- A corner column in a robot's cabinet: it holds the plate under the arm 443 mm above the cabinet floor.
- Floor and arm plate are each fixed by one M8 screw on the column's axis. The screws enter 14 mm at the bottom and 15 mm at the top.
- Sheet walls and brackets lie against the faces, 15 mm from the axis.
- On the front columns, brackets are fixed by M5 at 104 and 304 mm above the bottom end. Their height must be adjustable when the front panel is fitted.
- Load from the arm at its peak: 200 N pull, and 105 N sideways at the top.
- Dry, indoors; four per robot, 800 a year.

Adjustable brackets suggest a slotted profile: M5 nuts slide to any height, and no cross holes are needed. Standard 30 × 30 mm extrusion in 6063-T6 puts its faces at the required 15 mm.

Each post is sawn to 443 mm and anodised. The profile's 6.8 mm core hole is already the tapping size for M8, so both ends are simply tapped 18 mm deep, beyond the 14 and 15 mm that the screws enter.

The section modulus is about 2,500 mm³ for a load square to a face, and about 1,850 mm³ for one towards a corner. Even if one end were free to tilt, 105 N over 443 mm would give 46.5 Nm and at worst about 25 MPa, where 6063-T6 yields at about 170 MPa. The 200 N pull is small for an M8 thread.

One central screw leaves only clamping friction to stop a post turning on its own axis. The post must be held square while the screws are tightened.

The model, in build123d:

```python
"""Frame post."""

from build123d import *

CORE = {2: 1.6, 2.5: 2.05, 3: 2.5, 4: 3.3, 5: 4.2, 6: 5, 8: 6.8}
BASE_TOP = 290
FLOOR_T = 6
DECK_T = 6
DECK_Z = 760
FLOOR_TOP, DECK_UNDER = BASE_TOP + FLOOR_T, DECK_Z - DECK_T
PROFILE = 30
ARM_PLATE_T = 15
FLIP = Rot(180, 0, 0)
DOWN = (Align.CENTER, Align.CENTER, Align.MAX)
CUT = Mode.SUBTRACT


def outline(corners, plane=Plane.XY):
    """A face through corners (u, v), or (u, v, radius) where one is rounded."""
    with BuildSketch(plane) as sketch:
        Polygon(*[c[:2] for c in corners], align=None)
        for c in corners:
            if len(c) > 2 and c[2]:
                fillet(sketch.vertices().sort_by_distance((*c[:2], 0))[0], c[2])
    return sketch.sketch


def mirrored(half):
    """The corners of one half, followed by their images in the v axis."""
    return [*half, *[(-c[0], *c[1:]) for c in half[::-1]]]


def bore(places, d, depth, mode=CUT):
    with Locations(*places):
        Cylinder(d / 2, depth, align=DOWN, mode=mode)


FRAME_L, SLOT_LIP, SLOT_W, SLOT_FLOOR = DECK_UNDER - ARM_PLATE_T - FLOOR_TOP, 2.2, 8.2, 6


def profile_corners():
    """A 30 x 30 profile with four 8 mm T-slots."""
    h = PROFILE / 2
    side = mirrored([(SLOT_W / 2, -h), (SLOT_W / 2, SLOT_LIP - h), (8.2, SLOT_LIP - h), (8.2, 4.8 - h), (4, -SLOT_FLOOR)])[::-1]
    side = [*side, (h - 1, -h), (h, 1 - h)]
    return [(x * c - y * s, x * s + y * c) for c, s in ((1, 0), (0, 1), (-1, 0), (0, -1)) for x, y in side]


with BuildPart() as part:
    extrude(outline(profile_corners()), FRAME_L)
    bore([Pos(0, 0, FRAME_L)], CORE[8], FRAME_L)
    bore([FLIP, Pos(0, 0, FRAME_L)], 8, 18)

result = part.part
```
